This is the hinge-side upright of a framed glass door in a boat's windshield, 672 mm high and 25 mm deep. Sizes run from the door's outer edge, its bottom, and back from the glass's outer face.

- Glass: 4.8 thick, edge 5 in, on a 4 mm thick adhesive bead. The bonding face must reach 49 in.
- Hinges: M4 screws from outside, 13 back, 11 above and below heights 150 and 530. Pull: 670 N a screw.
- Bottom member: hollow, ends 3 in, 49 high at the bonding face and 44 at the back. ST4.2 screws 12.4 back, at heights 11 and 35.
- Header: front 4 ahead of the glass's outer face, hollow from 1.6 to 23.4 back, top 33 mm, ends 3 in, top edges R4. Screws at height 655, 9 back, and 642.6, 10.8 back.
- Close both hollows' ends, but let water out.
- The opposite upright takes M5 screws into its back, 30 in; shared tooling is wanted.
- Salt spray; 5,000 a year.

The rail needs one constant section with threads, a bonding face and closed corners, so it is extruded in 6063 aluminium, sawn, milled, drilled, tapped and powder coated.

The outer wall runs forward as a 3 mm lip, which leaves 2 mm between metal and glass. The bonding ledge lies 8.8 mm back: glass plus bead. Behind it the outer wall is 6 mm thick, so an M4 screw gets 1.5 diameters of thread. Other walls are 1.6 mm.

A 6 mm land in the back wall, 30 mm in, is for the M5 screws of the opposite upright. It lets one die make both.

At each end everything but the outer 3 mm is cut away. The ears that remain close the hollows of header and bottom member and take their countersunk screws; the upper ear follows the header's R4 at the back, and has the same radius at its own front edge, 4 mm behind the header's. Three 4.5 mm weep holes near the back drain the two neighbours and the rail itself.

The part in CadQuery (millimetres):

```python
"""Hinge rail."""

import math

import cadquery as cq

HEIGHT = 672
DEPTH = 25
MARGIN = 49
FLANGE_W = 12
SUNK_D = 9.4
CLEAR_D = 4.5
HINGE_THREAD = 4
LIP = 3
GLASS_T = 4.8
BOND_T = 4
LEDGE = GLASS_T + BOND_T
RAIL_W, BACK_W, WALL, EDGE_R = MARGIN, 44, 1.6, 0.4
LAND_W, LAND_T = 16, 6  # thicker walls for the hinge and latch threads
PORT_RISE = 2  # screw ports
BOTTOM_PORTS = [(u, LEDGE + WALL + PORT_RISE) for u in (11, 35)]
HEAD_H = 33
CROWN_R = 4
ARM_T = 2
HEAD_PORTS = [(9, 16), (LEDGE + PORT_RISE, WALL + PORT_RISE)]
HEAD_Z = HEIGHT - HEAD_H
GASKET_GAP = 2
FACE_Y = -GASKET_GAP - ARM_T
HINGE_ZS = (150, 530)
HINGE_Y = FACE_Y - 1
LEAF_HOLE_Y, LEAF_HOLE_ZS = 18, (-11, 11)  # screw holes: back from the hinge's pin, and up or down from its middle
BASE_D = 26
FLANGE_GAP = 5  # on the opposite upright, between the boat's flange and the latch's base or open lever
LATCH_U = FLANGE_W + FLANGE_GAP + BASE_D / 2  # from the outer edge
# hole centres as (z, y) on the outer face
CORNER_HOLES = BOTTOM_PORTS + [(HEAD_Z + z, y) for y, z in HEAD_PORTS]
WEEP_HOLES = [(z, DEPTH - CLEAR_D) for z in (LIP + CLEAR_D / 2, RAIL_W, HEAD_Z + WALL + CLEAR_D / 2)]
HINGE_HOLES = [(z + dz, HINGE_Y + LEAF_HOLE_Y) for z in HINGE_ZS for dz in LEAF_HOLE_ZS]


def inner_x(y):
    """Inside of the sloping wall at a given depth."""
    run, rise = RAIL_W - BACK_W, DEPTH - LEDGE
    return RAIL_W - run * (y - LEDGE) / rise - WALL * math.hypot(run, rise) / rise


def rail_blank():
    """Hollow rail with a lip, a bonding ledge, and lands for screws; x runs in from the outer edge."""
    front, back = LEDGE + WALL, DEPTH - WALL
    land_top = LAND_W / 2 - (LAND_T - WALL) / math.tan(math.radians(55))
    return (
        cq.Workplane("XY")
        .polyline([(0, 0), (LIP, 0), (LIP, LEDGE), (RAIL_W, LEDGE), (BACK_W, DEPTH), (0, DEPTH)])
        .close()
        .polyline([
            (LAND_T, front),
            (inner_x(front), front),
            (inner_x(back), back),
            (LATCH_U + LAND_W / 2, back),
            (LATCH_U + land_top, DEPTH - LAND_T),
            (LATCH_U - land_top, DEPTH - LAND_T),
            (LATCH_U - LAND_W / 2, back),
            (LAND_T, back),
        ])
        .close()
        .extrude(HEIGHT)
        .edges("|Z")
        .fillet(EDGE_R)
    )


def side_rail():
    """Left-hand rail, coped at each end to an ear that covers the end of the next rail."""
    foot = (
        cq.Workplane("YZ")
        .workplane(offset=LIP)
        .polyline([(0, 0), (DEPTH, 0), (DEPTH, BACK_W), (LEDGE, RAIL_W), (0, RAIL_W)])
        .close()
        .extrude(RAIL_W)
    )
    head = cq.Workplane("XY", origin=(LIP, 0, HEAD_Z)).box(RAIL_W, DEPTH, HEAD_H, centered=False)

    # the upper ear is rounded like the header's crown
    ear = (
        cq.Workplane("XY", origin=(0, 0, HEAD_Z))
        .box(LIP, DEPTH, HEAD_H, centered=False)
        .edges("|X and >Z")
        .fillet(CROWN_R)
    )
    crown = (
        cq.Workplane("XY", origin=(0, 0, HEIGHT - CROWN_R))
        .box(LIP, DEPTH, CROWN_R, centered=False)
        .cut(ear)
    )

    return (
        rail_blank()
        .cut(foot)
        .cut(head)
        .cut(crown)
        .copyWorkplane(cq.Workplane("ZY"))
        .pushPoints(CORNER_HOLES)
        .cskHole(CLEAR_D, SUNK_D, 90, depth=LIP)
        .copyWorkplane(cq.Workplane("ZY"))
        .pushPoints(WEEP_HOLES)
        .hole(CLEAR_D, LAND_T)
    )


rail = (
    side_rail()
    .copyWorkplane(cq.Workplane("ZY"))
    .pushPoints(HINGE_HOLES)
    .hole(HINGE_THREAD, LAND_T)
    .mirror("YZ")
)

result = rail
```
